This gear carries the drive from a capstan to a reel in a cassette deck. It hangs on a swinging arm that brings it in and out of mesh. There are two in each deck: 400,000 a year.

Heights are from the deck's surface, on which the gear may rest and slide.

- Driver: 24 teeth, module 0.5, 15 mm away when in mesh. Driven gear: 48 teeth, 21 mm away. Both have 20 degree teeth from 1 to 2.5 mm, and are of acetal.
- The arm and its pin are one piece of acetal. The pin is 2.4 mm in diameter and reaches down to 0.3 mm. The arm's underside is at 2.7 mm, with a shallow pocket round the pin, 5.6 mm across and 0.5 mm deep.
- A sliding plate, 0.8 mm thick, lies on the deck and comes within 3.9 mm of the gear's axis.
- The reel's clutch slips at 5.5 mN m. The driver turns at 455 rpm in play, and at twice that in winding.
- It must run quietly.

Both distances give the same wheel: (15 - 6) x 2 / 0.5 = 36 teeth. The load is small. The clutch limits the tooth force to 5.5 mN m / 12 mm = 0.46 N, so moulded acetal with teeth 1.5 mm wide is ample. Both partners and the pin are acetal too, and dry acetal tends to squeak and wear on acetal. The teeth and the pin therefore get a thin smear of grease at assembly, to keep them quiet.

The teeth must lie from 1 to 2.5 mm, above the sliding plate. I therefore stand the gear on a hub 1 mm high and 5 mm across. Its 2.5 mm radius stays clear of the plate, which comes to 3.9 mm, while the teeth pass 0.2 mm over it. The hub slides on the deck as the arm swings, so no washer or clip is needed below, and the arm above, 0.2 mm away, keeps the gear down.

The bore is 2.6 mm, 0.2 mm larger than the pin. The mould's gate is on top, beside the bore, where its stub runs free in the arm's pocket.

CAD program (FreeCAD, mm):

```python
"""Idle gear."""

from math import acos, cos, degrees, pi, radians, sin, tan

import FreeCAD as App
import Part
from FreeCAD import Vector

MODULE = 0.5
BACKLASH = 0.07
IDLE_TEETH = 36
GEAR_Z = (1, 2.5)


def polar(centre, radius, angle):
    return Vector(centre[0] + radius * cos(radians(angle)), centre[1] + radius * sin(radians(angle)), 0)


def teeth(count, shift=0, module=MODULE):
    """The outline of a 20 degree involute gear."""
    pitch, pressure = module * count / 2, radians(20)
    radii = pitch - module * (1.25 - shift), pitch + module * shift, pitch + module * (1 + shift)
    rolls = [acos(min(pitch * cos(pressure) / r, 1)) for r in radii]
    halves = [degrees((pi / 2 + 2 * shift * tan(pressure) - BACKLASH / module) / count + tan(pressure) - pressure - tan(a) + a) for a in rolls]
    flanks = [[polar((0, 0), r, 360 * k / count + side * h) for r, h in zip(radii, halves)][::-side] for k in range(count) for side in (-1, 1)]
    edges = []
    for a, b in zip(flanks, flanks[1:] + flanks[:1]):
        edges.append(Part.Arc(*a).toShape())
        edges.append(Part.LineSegment(a[2], b[0]).toShape())
    return Part.Wire(edges)


gear = Part.Face(teeth(IDLE_TEETH)).extrude(Vector(0, 0, GEAR_Z[1] - GEAR_Z[0]))
gear.translate(Vector(0, 0, GEAR_Z[0]))

result = (
    Part.makeCylinder(5 / 2, GEAR_Z[0])
    .fuse(gear)
    .cut(Part.makeCylinder(2.6 / 2, GEAR_Z[1] + 2, Vector(0, 0, -1)))
)
Part.show(result)
```
